Insulate one slot of a 110 mm long stator core from its winding. The slot lies between two teeth, each 14 mm wide, whose centrelines are 30 degrees apart. Measured from the shaft axis along either tooth's centreline, the slot runs from 50.5 to 71 mm. Its floor and its shoe side each follow both teeth, so they meet in a shallow ridge at the middle. The mouth toward the bore is 3.5 mm wide and must stay open for a winding needle. After winding, a moulded wedge 1 mm thick shuts it from within, behind both shoes.

At each end, a moulded cap carries the wire over a saddle as wide as the tooth and 4.5 mm high, so there is room beside it. The cap's two cheeks are wider and 11 mm high, and stand 0.05 mm outside the slot's 50.5 and 71 mm. The motor runs on a 400 V drive and is tested at 1,800 V. Leave at least 3 mm of surface path from the copper to the core's ends. Copper space is precious. The yearly need is 36,000.

One piece of film can cover the back of both shoes, both teeth and the floor, so no joint faces the iron. I cut PET film 0.3 mm thick from the roll and fold it hot over a form. The 1,800 V test puts 6 kV/mm across it, modest for this film.

The fold follows the slot with 0.05 mm of play, and its inside corners have a 0.4 radius. With play and film together, only 0.35 mm is taken from each wall of the copper's room. The two edges stop at the mouth and leave its full 3.5 mm open. The wedge then laps each edge by 4 mm and keeps the copper from the bare lips of the iron.

The liner is 117 long, so it stands 3.5 past each end of the core and gives the surface path asked for. It stays below the top of the 4.5 mm saddles, where the wire turns, and clears the cheeks by 0.1 mm. PET sets the temperature limit: I would keep the winding under 130 °C.

The part in build123d (millimetres):

```python
"""Slot liner. Lines the whole slot, from shoe to shoe."""

from math import cos, radians
from build123d import *

LAYERS = 220
LAYER_T = 0.5
CORE_L = LAYERS * LAYER_T
TEETH, TOOTH_W, SHOE_R, YOKE_R, SLOT_MOUTH = 12, 14, 50.5, 71, 3.5
LINER_T, LINER_PLAY, FOLD_R, LINER_OVERHANG = 0.3, 0.05, 0.4, 3.5  # the overhang is the creepage to the core's ends
LINER_L, LINER_IN = CORE_L + 2 * LINER_OVERHANG, LINER_PLAY + LINER_T


def slot_room(inset):
    """The corners of the slot's room, so far inside the iron, from the middle of the mouth round."""
    radii = (SHOE_R + inset, YOKE_R - inset)
    lower = [tuple(Vector(x, TOOTH_W / 2 + inset).rotate(Axis.Z, -180 / TEETH))[:2] for x in radii]
    mouth, floor = ((x / cos(radians(180 / TEETH)), 0) for x in radii)
    return [mouth, *lower, floor, *[(x, -y) for x, y in reversed(lower)]]


with BuildPart() as part:
    with BuildSketch():
        for inset, radius, mode in ((LINER_PLAY, FOLD_R + LINER_T, Mode.ADD), (LINER_IN, FOLD_R, Mode.SUBTRACT)):
            with BuildSketch(mode=Mode.PRIVATE) as room:
                Polygon(*slot_room(inset), align=None)
                fillet(room.vertices(), radius)
            add(room.sketch, mode=mode)
        Rectangle((SHOE_R + YOKE_R) / 2, SLOT_MOUTH, align=(Align.MIN, Align.CENTER), mode=Mode.SUBTRACT)
    extrude(amount=LINER_L / 2, both=True)

result = part.part
```
